- Three round workpieces, 35 mm across with 1 mm chamfered edges, stand side by side on a steel shelf. This part keeps each in its place.
- Datum: middle of the shelf's width, 2 mm behind its front face; y to the rear, z up from the shelf. The shelf is 214 wide and ends at y 71.
- Workpiece centres at x 0 and ±70, y 35. They stand on the shelf itself, where a switch feels them from below.
- M3 holes in the shelf: y 10 at x 0, ±99; y 65 at x ±35, ±99.
- A gripper sets workpieces down from above and may be a few millimetres off. Its fingers' undersides come down to z 10, and pass over the outer rear screws.
- It lifts a workpiece 15 mm before drawing it out to the rear.
- Metal workpieces slide against the part daily.
- 300 a year.

Each workpiece needs a shallow pocket that guides it in and lets it out again after a 15 mm lift. I mill a 212 x 71 plate from 5 mm acetal, which slides well against metal and doesn't mark it. Three hundred a year don't repay a mould.

The three holes are 38 mm, which leaves 1.5 mm round a workpiece. A 1.5 mm chamfer at the top and the workpiece's own 1 mm edge add to that, so one set down up to 4 mm off centre still finds its way in.

The thickness comes from the fingers. With 3 mm screw heads on top, the plate reaches z 8 and the fingers pass 2 mm above. A lifted workpiece clears the plate by 10 mm. Seven 3.4 mm holes match the shelf.

The part in CadQuery (millimetres):

```python
"""Bay plate."""

import cadquery as cq

CLEAR = {3: 3.4, 4: 4.5, 5: 5.5}
SHELF_D = 71
BAY_PITCH, BAY_Y, BAY_D, BAY_LEAD = 70, 35, 38, 1.5
BAYS = (-BAY_PITCH, 0, BAY_PITCH)
BAY_PLATE_W, BAY_PLATE_T = 212, 5
FRONT_SCREWS = [(x, 10) for x in (-99, 0, 99)]
REAR_SCREWS = [(x, 65) for x in (-99, -35, 35, 99)]


def make_bay_plate():
    return (
        cq.Workplane("XY")
        .box(BAY_PLATE_W, SHELF_D, BAY_PLATE_T, centered=(True, False, False))
        .edges("|Z")
        .fillet(2)
        .faces(">Z")
        .workplane(origin=(0, 0, BAY_PLATE_T))
        .pushPoints([(x, BAY_Y) for x in BAYS])
        .cskHole(BAY_D, BAY_D + 2 * BAY_LEAD, 90)
        .faces(">Z")
        .workplane(origin=(0, 0, BAY_PLATE_T))
        .pushPoints(FRONT_SCREWS + REAR_SCREWS)
        .hole(CLEAR[3])
    )


result = make_bay_plate()
```
